The rinse bar at the robot's tail comes off by hand. Each end has a flat arm, held by a spring plunger with an 8 mm pin; design the piece that holds the plunger.

Take the plunger's axis as datum. It runs sideways and lies 16 behind the shell's rear face, which is 2 mm aluminium. The shell has two 4.5 holes, 10 above and 10 below the axis, for M4 x 8 screws put in from inside. The plunger has an M12 x 1.5 thread, 14 long, and a lock nut 6 high. The arm is 6 thick, lies 0.5 inboard of your part and rests its heel on the shell, down to 12 below the axis. People will bump the bar: allow 100 N downward per side, 56 behind the axis. Wet; 600 a year.

A knock of 100 N acts 72 mm behind the shell and tries to peel the lug off, so I want a tall foot and real thread depth. Plate of 8 mm 5052 gives both without welding to a painted shell.

The lug is a simple block outline, 30 high and 29 long, lasered, with R6 on its free corners. Its straight edge stands on the shell. Two M4 threads go into that edge, 20 apart and 7 deep. An M4 x 8 through the 2 mm shell uses 6 of them. The knock levers the arm on its heel, 12 below the axis, and so pulls the lug with 100 × 56 / 12 = 470 N. This pull acts in the middle of the arm, 7.5 inboard of the screws, and the foot reaches only 4 outboard of them, so it pries: the two screws together carry 470 × (1 + 7.5 / 4) = 1350 N. The knock's own weight on the pin adds 100 × 16 / 20 = 80 N at the top, so the top screw takes about 760 N. Even a soft A2-50 M4 yields only at 1800 N, and 6 mm of thread in 5052 strip later still.

The plunger screws into an M12 x 1.5 thread across the full 8 mm, which leaves 6 mm of its own thread for the lock nut. Behind the hole 7 mm of metal remain, above and below it 9.

CAD program (build123d, mm):

```python
"""Bar lug. Origin on the plunger's axis, midway through the plate; +x toward the shell, +y up."""

from build123d import *

SIDES = (-1, 1)  # below, above the plunger
UP = (0, 0, 1)  # up from the plate as sketched: along the plunger's axis, sideways on the robot
ON_BASE = (Align.CENTER, Align.CENTER, Align.MIN)
PITCH = {3: 0.5, 4: 0.7, 5: 0.8, 6: 1.0, 8: 1.25, 12: 1.75}
SHELL_REAR = -270
BAR_LUG_T = 8
BAR_LUG_W = 30
BAR_PIN_Y = -286
BAR_LUG_SCREW = 10


def outline(points, plane=Plane.XY):
    """A sketch through (u, v) corners; a third number rounds that corner."""
    with BuildSketch(plane) as sketch:
        corners = [p[:2] for p in points]
        clockwise = sum((b[0] - a[0]) * (b[1] + a[1]) for a, b in zip(corners, corners[1:] + corners[:1])) > 0
        Polygon(*(corners[::-1] if clockwise else corners), align=None)
        for u, v, radius in (p for p in points if len(p) == 3):
            fillet(sketch.vertices().sort_by_distance((u, v, 0))[0], radius)
    return sketch.sketch


def holes(points, along, d, depth):
    with Locations(*[Plane(p, z_dir=along) for p in points]):
        Cylinder(d / 2, depth, align=ON_BASE, mode=Mode.SUBTRACT)


def blind_threads(points, along, d, depth):
    """Tapped holes; the tap drill goes three pitches deeper."""
    core, deep = d - PITCH[d], depth + 3 * PITCH[d]
    holes(points, along, d, depth)
    holes(points, along, core, deep)
    with Locations(*[Plane(Vector(p) + Vector(along) * deep, z_dir=along) for p in points]):
        Cone(core / 2, 0, 0.3 * core, align=ON_BASE, mode=Mode.SUBTRACT)


heel, h = SHELL_REAR - BAR_PIN_Y, BAR_LUG_W / 2
with BuildPart() as lug:
    extrude(outline([(heel, -h), (heel, h), (-13, h, 6), (-13, -h, 6)]), BAR_LUG_T / 2, both=True)
    holes([(0, 0, -BAR_LUG_T / 2)], UP, 12, BAR_LUG_T)
    blind_threads([(heel, e * BAR_LUG_SCREW, 0) for e in SIDES], (-1, 0, 0), 4, 7)

result = lug.part
```
